Under a drone hangs a hydrogen cylinder, 194 mm across and 4.4 kg with its valve, pressed up into two saddles by two of these parts. Seen along the cylinder's axis, which is the datum, each is held by M5 screws 111 mm to either side, against downward-facing seats 4 mm below the axis; a foam sleeve, 6 mm thick and 24 mm wide, lies round the cylinder and should be squeezed to 4 mm. Landings reach three times the weight, so each part carries 65 N as well as the squeeze, the cylinder is taken out for inspection, and 200 parts are used per year.

A strap in tension needs little metal: 65 N shared by two sides of a 16 × 1.52 mm strip is 1.3 MPa. The ears decide the thickness. Each bends over about 9 mm between strap and screw, which gives 32.5 N × 9 mm / 6.16 mm³ = 47.5 MPa. 5052-H32 yields at about 190 MPa, which leaves room for the foam's squeeze. That alloy also takes the tight bends.

The blank is laser cut, the ears are bent on the brake and the middle is rolled. Rolled to 101 mm inside radius, it leaves 4 mm for the foam round the cylinder's 97 mm radius.

It wraps 160° of the underside, then runs on straight, leaning 10° outward, to the ears, which turn outward with a 2 mm inside radius. Each ear is 17 mm long with a 5.5 mm hole. The strip is narrower than the foam, so its edges never touch the cylinder.

CAD program (CadQuery, mm):

```python
"""Band."""

import math
import cadquery as cq


def sin(angle):
    return math.sin(math.radians(angle))


def cos(angle):
    return math.cos(math.radians(angle))


CLEAR = {3: 3.4, 4: 4.5, 5: 5.5, 6: 6.6}  # clearance holes
CYLINDER_Z = -192
SADDLE_R = 101
SADDLE_BOTTOM = -188
CRADLE_X = 111
BAND, BAND_WIDTH, BAND_WRAP, BAND_SPACER, BAND_BEND, BAND_EAR = 1.52, 16, 160, 8, 2, 17
BAND_EAR_Z = SADDLE_BOTTOM - BAND_SPACER - BAND
BAND_STRAIGHT = (BAND_EAR_Z - CYLINDER_Z - BAND_BEND + (SADDLE_R + BAND + BAND_BEND) * cos(BAND_WRAP / 2)) / sin(BAND_WRAP / 2)


def make_band():
    """About the cylinder's axis, which is y."""
    half = BAND_WRAP / 2
    outer, bend_outer = SADDLE_R + BAND, BAND_BEND + BAND

    # centre of the bend between the straight and the ear
    x = (outer + BAND_BEND) * sin(half) + BAND_STRAIGHT * cos(half)
    z = BAND_EAR_Z - CYLINDER_Z - BAND_BEND

    def wrap(r, angle):
        return (r * sin(angle), -r * cos(angle))

    def bend(r, angle):
        return (x - r * sin(angle), z + r * cos(angle))

    return (
        cq.Workplane("XZ")
        .moveTo(0, -outer)
        .threePointArc(wrap(outer, half / 2), wrap(outer, half))
        .lineTo(*bend(BAND_BEND, half))
        .threePointArc(bend(BAND_BEND, half / 2), bend(BAND_BEND, 0))
        .lineTo(x + BAND_EAR, z + BAND_BEND)
        .lineTo(x + BAND_EAR, z + bend_outer)
        .lineTo(x, z + bend_outer)
        .threePointArc(bend(bend_outer, half / 2), bend(bend_outer, half))
        .lineTo(*wrap(SADDLE_R, half))
        .threePointArc(wrap(SADDLE_R, half / 2), (0, -SADDLE_R))
        .close()
        .extrude(BAND_WIDTH / 2, both=True)
        .mirror("YZ", union=True)
        .copyWorkplane(cq.Workplane("XY"))
        .pushPoints([(-CRADLE_X, 0), (CRADLE_X, 0)])
        .hole(CLEAR[5])
    )


result = make_band()
```
